Users set how much damp air leaves the oven by turning a cap on its roof. Design that cap; we build 2,000 ovens a year.

It sits on a fixed stainless body, 58 mm across, whose flat top is z = 0. The top has three 15 mm ports on a 16.5 mm radius, 120° apart. A flat flange lies at z −8. In the centre stands a shoulder screw: shoulder 8 mm in diameter and 4 mm long, head 13 mm. Under its head goes a wave washer 0.5 mm thick, which presses properly in a gap of 0.8 to 1.0 mm.

From open to shut should take no more than a quarter turn, and the cap must stay where it is put. The air can be at 250 °C, so it is turned with a gloved hand.

Three 15 mm holes that match the body's ports open all of them at once. A turn of 60° puts each hole midway between two ports, where 16.5 mm between centres leaves 1.5 mm of overlap. So the cap shuts well within a quarter turn.

The top is 3.1 mm thick, which leaves 0.9 mm under the screw's head for the washer. Its friction holds the setting. The centre hole is 8.2 mm, to turn on the 8 mm shoulder.

A skirt reaches down 7.5 mm, clear of the flange by 0.5 mm, and gives the hand an edge to grip. Its 58.6 mm bore is 0.6 mm wider than the body; a hot body inside a cool cap would grow by less than 0.3 mm.

The cap is turned from aluminium 6061-T6 and drilled in a jig. Long heat softens this alloy, but only the washer loads it.

The model, in CadQuery:

```python
"""Vent cap."""

from math import cos, radians, sin
import cadquery as cq

VENT_HUB = 58
CAP_D, CAP_SKIRT, CAP_TOP, CAP_PLAY = 62, 7.5, 3.1, 0.6
PORT_D = 15
PORT_R = 16.5
PORTS = [(PORT_R * cos(radians(a)), PORT_R * sin(radians(a))) for a in (90, 210, 330)]

VENT_CAP = (
    cq.Workplane("XY", origin=(0, 0, -CAP_SKIRT))
    .circle(CAP_D / 2)
    .extrude(CAP_SKIRT + CAP_TOP)
    .faces(">Z")
    .edges()
    .chamfer(1)
)

hub = cq.Workplane("XY").circle((VENT_HUB + CAP_PLAY) / 2).extrude(-CAP_SKIRT)
ports = cq.Workplane("XY").pushPoints(PORTS).circle(PORT_D / 2).extrude(CAP_TOP)
centre = cq.Workplane("XY").circle(8.2 / 2).extrude(CAP_TOP)

result = VENT_CAP.cut(hub).cut(ports).cut(centre)
```
